- The motor-side half of a tubeless wheel rim: one bead seat and one flange.
- Datum: the tyre's middle plane; lengths run toward the motor.
- Tyre 4.80/4.00-8: bead seat 202.4 mm across with a 5° taper; flange face at 31.75 mm, 227 mm across at its edge.
- The other half is a steel disc, 2.5 mm thick. It has a flat step at 10.5 mm, between a 176 mm well with a 4 mm corner and a 161 mm inner wall with a 2 mm fillet at its foot.
- The joint must hold air and carry half of the 1,000 N wheel load.
- The bead needs a well to drop into when the tyre is levered on.
- Mud, stones and rain.
- One a wheel, 3,000 a year.

The ring continues a 2.5 mm steel disc and is welded to it, so it uses the same gauge of DC01. A round blank is drawn to a shallow dish in two draws, and its floor is punched out. That leaves no butt seam to leak, as a rolled ring would have.

From the edge inward the section follows the tyre: flange, then a bead seat that falls 5° toward the middle, then a 45° slope down into the well. On the tyre's side the corners are rounded by 4 to 6 mm.

The remaining floor lies flat on the disc's step. This stop sets the rim's width and squares the bead seat before welding, without a fixture having to do it. The hole is 165.2 mm across, so it clears the 2 mm fillet at the step's foot and the floor can sit down fully. The weld runs all round, and the wheel is powder coated after it.

CAD program (FreeCAD, mm):

```python
"""Rim ring. The inboard flange and bead seat, welded airtight to the step in the well."""

import math
import FreeCAD as App
import Part
from FreeCAD import Vector

RIM_T = 2.5
SEAT_D = 202.4
RIM_WIDTH = 63.5
FLANGE_D = 227
FLANGE_W = 39
STEP_W, DISH_WALL_D, STEP_FILLET = -10.5, 161, 2
WELL_TOP = (100, 18)


def curves(points):
    """The edges of a closed outline of (radius, z) points, in order; a third number rounds the corner."""
    corners = [Vector(point[0], 0, point[1]) for point in points]
    out, marks = [], []
    for k, here in enumerate(corners):
        corner = points[k][2] if len(points[k]) > 2 else 0
        if not corner:
            marks.append((here, here, None))
            continue
        back = (corners[k - 1] - here).normalize()
        ahead = (corners[(k + 1) % len(corners)] - here).normalize()
        half = back.getAngle(ahead) / 2
        cut = corner / math.tan(half)
        middle = here + (back + ahead).normalize() * (corner / math.sin(half) - corner)
        marks.append((here + back * cut, here + ahead * cut, middle))
    for k, (a, b, middle) in enumerate(marks):
        if middle:
            out.append(Part.Arc(a, middle, b).toShape())
        after = marks[(k + 1) % len(marks)][0]
        if (after - b).Length > 1e-6:
            out.append(Part.LineSegment(b, after).toShape())
    return out


def sketch(points):
    """The face inside an outline; on the XZ plane its points are (radius, z)."""
    return Part.Face(Part.Wire(curves(points)))


def shifted(points, by):
    """An open outline moved sideways, to its left; its radii stay concentric."""
    out = []
    for k, point in enumerate(points):
        here = Vector(*point[:2])
        ways = [(Vector(*points[i + 1][:2]) - Vector(*points[i][:2])).normalize() for i in (max(k - 1, 0), min(k, len(points) - 2))]
        first, second = (Vector(-way.y, way.x, 0) for way in ways)
        there = here + (first + second) * (by / (1 + first.dot(second)))
        out.append((there.x, there.y, point[2] - math.copysign(1, ways[0].cross(ways[1]).z) * by if len(point) > 2 else 0))
    return out


RIM_SIDE = [(FLANGE_D / 2, FLANGE_W), (FLANGE_D / 2 - 1.5, RIM_WIDTH / 2, 6), (SEAT_D / 2, RIM_WIDTH / 2, 5), (*WELL_TOP, 4)]
BACK_SIDE = [*RIM_SIDE, (WELL_TOP[0] - WELL_TOP[1] - STEP_W, -STEP_W, 4), (DISH_WALL_D / 2 + STEP_FILLET + 0.1, -STEP_W)]

back = shifted(BACK_SIDE, -RIM_T)
ring = sketch([*BACK_SIDE, *back[:0:-1], (back[0][0] + 0.08, FLANGE_W)]).revolve(Vector(0, 0, 0), Vector(0, 0, 1), 360)

result = ring
Part.show(result)
```
